Two facing 316L beads, 300 HV or harder and reused at every remake, need a single-use metal seal between them that takes the indentation itself and works either way round. Centred on the joint's axis, the beads lie on a circle 14.5 mm in diameter, the gas passage is 10.2 mm in diameter and must stay clear, and the surrounding nut, which alone centres the seal, has a bore of 20.3 to 20.7 mm; the beads may start no more than 0.9 mm apart. Tightening closes them by 0.23 mm with roughly 20 kN, after which the seal holds anything from ultra-high vacuum to 241 bar, in inert gas at up to 537 °C with reduced pressure and in dry ammonia or chlorine at up to 150 °C, shedding nothing; 200,000 are needed a year, with no hand finishing.

The beads must win the contest of hardness, so the ring is 316L annealed to 90 to 160 HV, bare, with nothing to flake into the gas.

An outside diameter of 19.8 mm passes the tightest nut and leaves 0.45 mm of play a side in the loosest. The bore must then exceed 10.2 + 0.9 = 11.1 mm to stay out of the passage; 11.2 mm does, and still leaves 1.0 mm of flat inside the bead circle at full play.

At 0.8 mm thick, the ring keeps over 0.5 mm of metal between the beads after tightening. Both faces are plain and alike, so either may go first.

A compound die cuts bore and rim from bright strip in one stroke, which keeps them concentric and leaves the rolled faces to seal without lapping. Tumbling rounds the edges, so that no burr breaks off into the gas. It wears the rim at least as fast as the bore, so the 0.2 mm drawn at the bore and 0.1 mm at the rim are only nominal: anything from 0.1 to 0.2 mm serves at either, and 0.2 mm at the rim still leaves 2.0 mm of flat outside the bead circle at full play. Annealing follows, to remove the hardening, then electropolishing.

CAD program (CadQuery, mm):

```python
"""Gasket. Flat ring about Z; the glands' beads seal on its two faces, on a circle of 14.5."""

import cadquery as cq

OUTSIDE_D = 19.8  # face seal 1/2: centres in the 7/8-14 UNF female nut
BORE_D = 11.2  # face seal 1/2: stays clear of the glands' 10.2 passage
THICKNESS = 0.8
RIM_EDGE_R = 0.1
BORE_EDGE_R = 0.2

gasket = (
    cq.Workplane("XY")
    .circle(OUTSIDE_D / 2)
    .circle(BORE_D / 2)
    .extrude(THICKNESS)
    # Fits either way round: the back and its edges are like the front
    .edges(cq.selectors.RadiusNthSelector(0))
    .fillet(BORE_EDGE_R)
    .edges(cq.selectors.RadiusNthSelector(-1))
    .fillet(RIM_EDGE_R)
)

result = gasket
```
